The earth wire of a 400 A branch circuit ends at this lug, on a steel panel inside a switch box.
- Wire: 3 AWG copper, stripped on site and clamped by an M8 x 16 set screw. It comes from behind, square to the panel, through a 13 mm hole.
- Fixing: one M6 bolt through the panel, 15 mm below the wire's centre. Its conical washer is 13.2 mm across.
- Tightening the wire must not swivel the lug on its single bolt. The set screw has to be reached from above.
- Live metal stands 67 mm to the right of the bolt and needs 25.4 mm of air. A wall stands 48 mm to the left.
- Indoors, up to 40 °C. The yearly need is 1,000.

Wire and bolt run parallel here, both square to the panel, so the set screw can stand square to both. Its tightening torque then has no turning effect about the bolt.

All of this fits one L-shaped section, so the lug is cut in 20 mm lengths from an extruded 6061-T6 profile, then drilled, tapped and tinned. The tin keeps oxide off the joint with the copper.

The foot is 4 mm thick with a 6.4 mm hole. The barrel starts 8 mm above the bolt's centre, which clears the washer by 1.4 mm. The wire's 10 mm bore begins just 2 mm further up, in line with the panel's hole.

Keeping the bore that low leaves 12 mm of metal above it for the M8 thread. That is one and a half diameters, which suits aluminium. The bore has 5 mm of wall on either side.

The part in OpenSCAD (millimetres):

```openscad
// Earth lug. The origin is on the bolt's axis, where the washer meets the foot.
// y points up and z points back: the face at z = tang lies on the panel.

$fn = 96;

// 3 AWG, lug M6
width = 20;
tang = 4;
reach = 8;
bore = 10;
hole = 6.4;
screw = 8;

way = reach + 2 + bore / 2;  // from the bolt to the cable

module lug_section() {
    end = 2 * width - reach;
    polygon([
        [-reach, 0], [reach, 0], [reach, tang - width],
        [end, tang - width], [end, tang], [-reach, tang]
    ]);
}

// Its set screw stands square to its bolt, so that tightening the cable doesn't swivel it.
module lug() {
    difference() {
        rotate([90, 0, 90])
            linear_extrude(width, center = true)
                lug_section();

        // bolt
        cylinder(d = hole, h = 4 * width, center = true);

        // cable
        translate([0, way, 0])
            cylinder(d = bore, h = 4 * width, center = true);

        // set screw, from the middle of the bore out through the end
        translate([0, way, tang - width / 2])
            rotate([-90, 0, 0])
                cylinder(d = screw, h = 2 * width);
    }
}

lug();
```
